Wanted: the white side of a delivery robot's cargo body. It carries no load but must look smooth, shed rain and take the odd knock. A damaged one must be replaceable on its own.

Datum: middle of its lower edge, on the outer face, which there is an arc of radius 4500 mm. The face leans inward by 1.2 degrees toward the top, flush with the end panels.
- The end panels' edges stand 453 mm apart. A rubber H-strip on each has a 1 mm web and takes 3 mm sheet.
- Foam lies under the lower edge, and a rubber gasket on the top edge at height 334.
- Four ABS lugs screwed to the aluminium frame, 30 wide and 13 high, stand 150 either side of the middle. The lower pair starts at height 6, 3.3 deep; the upper at 318, 9.9 deep.

Temperatures run from frost to hot sun, a span of some 50 degrees. Yearly number: 120, two a robot.

A large, smooth, lightly loaded skin at 120 a year suits vacuum forming over a soft tool. ABS forms well, takes white paint and bonds to the lugs with elastic adhesive.

The wall is 3 mm, to fit the strips' grooves. The panel is formed sideways, off the broad face, so the slight lean needs no extra draft. The bow is kept over the whole length and stiffens the sheet between the lugs.

Over 50 degrees, ABS 447 mm long grows by 447 × 0.00008 × 50 = 1.8 mm. At that length each end has about 2 mm free before the strip's web, so the strips leave it room. The lugs as drawn don't: between two of them, 300 mm apart, the panel grows by 300 × (0.00008 − 0.000023) × 50 = 0.9 mm more than the aluminium frame, and by about as much in height. Bonded hard, it would bulge by several millimetres. Before it is made, the lugs' faces must be set back to leave 2 mm behind the panel for the elastic adhesive, which gives by that much. The panel has no holes: lugs and strips hold it from behind, and rain finds no way in.

CAD program (CadQuery, mm):

```python
"""Side panel, in its place on the robot: x points outward, z up, and the origin lies on the ground under the robot's middle. The brief's datum is at (280, 0, 360.5)."""

from math import radians, sqrt, tan
import cadquery as cq

WALL = 3  # formed panels
SEAM = 1
PANEL_GAP = 3
HALF_W = 280
SIDE_R = 4500
PANEL_SEAM_Y = 225
BAND_Z = 255
WAIST_Z = 360
SHELL_TOP = 695
SHELL_LEAN = 1.2


def shell_inset(z, wall=0):
    return (z - WAIST_Z) * tan(radians(SHELL_LEAN)) + wall


def plan(z):
    """The side wall's outline seen from above, out to the panel seams."""
    outer_r = SIDE_R - shell_inset(z)
    inner_r = SIDE_R - shell_inset(z, WALL)
    y = PANEL_SEAM_Y
    outer_x = sqrt(outer_r**2 - y**2)
    inner_x = sqrt(inner_r**2 - y**2)
    return (
        cq.Workplane("XY", origin=(HALF_W - SIDE_R, 0, z))
        .moveTo(outer_x, -y)
        .threePointArc((outer_r, 0), (outer_x, y))
        .lineTo(inner_x, y)
        .threePointArc((inner_r, 0), (inner_x, -y))
        .close()
        .val()
    )


wall = cq.Solid.makeLoft([plan(z) for z in (WAIST_Z + SEAM / 2, SHELL_TOP - SEAM / 2)])

opening = (
    cq.Workplane("XY", origin=(HALF_W, 0, BAND_Z))
    .box(HALF_W, 2 * PANEL_SEAM_Y - PANEL_GAP, SHELL_TOP, centered=(True, True, False))
)

result = cq.Workplane(obj=wall).intersect(opening)
```
